- Keeps fingers off two control terminals, one above and one below, at the load end of a contactor.
- Datum: x = 0 on the terminals' middle plane, y outward from the contactor's middle, z from the panel.
- Screws: M3.5, 7 mm washers, axes at y = 32.3 and y = 40.5. Their strips are 7.6 wide, with top faces at z = 98.3 and 66.8 and ends at y = 35.9 and 44.1.
- Each screw lifts 6.6 mm and must not get lost. A number 2 cross-head driver, 6 mm shank, comes from above.
- Wires up to 2.5 mm² enter along y, one on each side of a screw.
- Chamber: end wall at y = 26 to 28.4, top at z = 109.4, with slots through it at z = 56.8 to 58.7 and 79.8 to 81.7. Top of the section: z = 111.
- The guard slides in along x, and a wall at x = −4.1 then closes the chamber. Beyond the strips, there is room to x = 5.5.
- 100,000 a year.

Once the chamber is closed the guard can't move along x, so it only needs holding in y. Three 1.5 mm shelves do that: two pass through the end wall's slots and one over its top, and all hook behind it. No snap has to bend.

Unfilled V0 polyamide is tough enough for driver slips. The guard is 7.8 mm wide without its posts and 9.3 mm with them.

The driver's holes narrow to about 6.25 mm: a 6 mm shank passes and a 7 mm washer doesn't, so an undone screw stays inside. The lower screw is 8.2 mm further out, so its driver passes in front of the upper terminal, through a groove in the guard's wall. Wires in the upper terminal block that way, so the lower one has to be wired and tightened first.

At each strip the front wall has an opening 3.5 mm high across the full width, for a wire on each side of the screw. That would cut the wall in two, so a 1.5 mm post beside each opening, in the room beyond x = 3.9, ties the parts together.

The part in build123d (millimetres):

```python
"""Auxiliary guard for the load end. Outward is -y here."""

from math import radians, tan
from build123d import *

DRAFT = 0.6
LID_Z = 111
GUARD_W = 7.8
STEP_Z = 81.5
GUARD_FOOT = 57
GUARD_T = 1.5
GUARD_LEDGES = (106.5, 77.5)
NO_Y, NO_Z, NC_Y, NC_Z = 32.3, 98.3, 40.5, 66.8  # screw axis and top of the strip
STRIP_END = 3.6
NECK_Y = (25.7, 28.7)
CONTROL_HOLE = 6.25


def pm(half, about=0):
    return about - half, about + half


class Block(BasePartObject):
    """A moulded wall, rib or pocket. It narrows by the draft from the first to the second value along the pull."""

    def __init__(self, x, y, z, pull="z", r=0, mode=Mode.ADD):
        plane, u, v, span = {"x": (Plane.YZ, y, z, x), "y": (Plane.ZX, z, x, y), "z": (Plane.XY, x, y, z)}[pull]
        root = Face.make_rect(abs(u[1] - u[0]), abs(v[1] - v[0]))
        root = root.fillet_2d(r, root.vertices()) if r else root
        solid = Solid.extrude_taper(root, (0, 0, abs(span[1] - span[0])), DRAFT)
        place = Location((sum(u) / 2, sum(v) / 2, span[0]), (0 if span[1] > span[0] else 180, 0, 0))
        super().__init__(plane.location * place * solid, mode=mode)


class Peg(BasePartObject):
    """A moulded boss or hole along z, of diameter d at the first level."""

    def __init__(self, d, z, mode=Mode.ADD):
        height = abs(z[1] - z[0])
        root = Plane((0, 0, z[0]), x_dir=(1, 0, 0), z_dir=(0, 0, z[1] - z[0]))
        super().__init__(Solid.make_cone(d / 2, d / 2 - height * tan(radians(DRAFT)), height, root), mode=mode)


def guard_holes(end):
    """For a cross-head screwdriver of size 2. The washers are too wide to pass."""
    levels = ((NO_Y, CONTROL_HOLE, (LID_Z, LID_Z - GUARD_T)), (NC_Y, CONTROL_HOLE + 0.65, (LID_Z, STEP_Z - GUARD_T)))
    return [Pos(0, end * y) * Peg(d, z, mode=Mode.PRIVATE) for y, d, z in levels]


end = -1

across, hook = (GUARD_W / 2, -GUARD_W / 2), (end * (NECK_Y[0] - 1.3), end * (NECK_Y[0] + 0.1))
upper, lower = NO_Y + STRIP_END + 0.1, NC_Y + STRIP_END + 0.1
with BuildPart() as guard:
    for level, way, face in ((LID_Z, -1, upper + 1.2), (STEP_Z, -1, lower + 1.1), (GUARD_FOOT, 1, lower + 1.6)):  # shelves hook behind the chamber's end wall
        Block(across, (hook[0], end * face), (level, level + way * GUARD_T), "x")
        Block(across, hook, (level, level + way * 4), "x")
    for inner, t, z in ((upper, 1.2, (NO_Z, LID_Z)), (upper, 1.45, (NO_Z - 1, GUARD_LEDGES[0])), (upper, 2.5, (STEP_Z - 1, NO_Z)), (lower, 1.1, (NC_Z, STEP_Z)), (lower, 1.6, (GUARD_FOOT, GUARD_LEDGES[1]))):
        Block(across, (end * inner, end * (inner + t)), z, "x")
    for y, t, z, foot, ledge in ((upper, 1.45, NO_Z, STEP_Z + 0.5, GUARD_LEDGES[0]), (lower, 1.6, NC_Z, GUARD_FOOT, GUARD_LEDGES[1])):
        Block(across[::-1], pm(3, end * (y + 1)), (z - 0.1, z + 3.4), "x", mode=Mode.SUBTRACT)  # entry for a wire on each side of the screw
        Block((across[0], across[0] + GUARD_T), (end * y, end * (y + t)), (foot, ledge), "x")  # post beside it
    add(guard_holes(end), mode=Mode.SUBTRACT)

result = guard.part
```
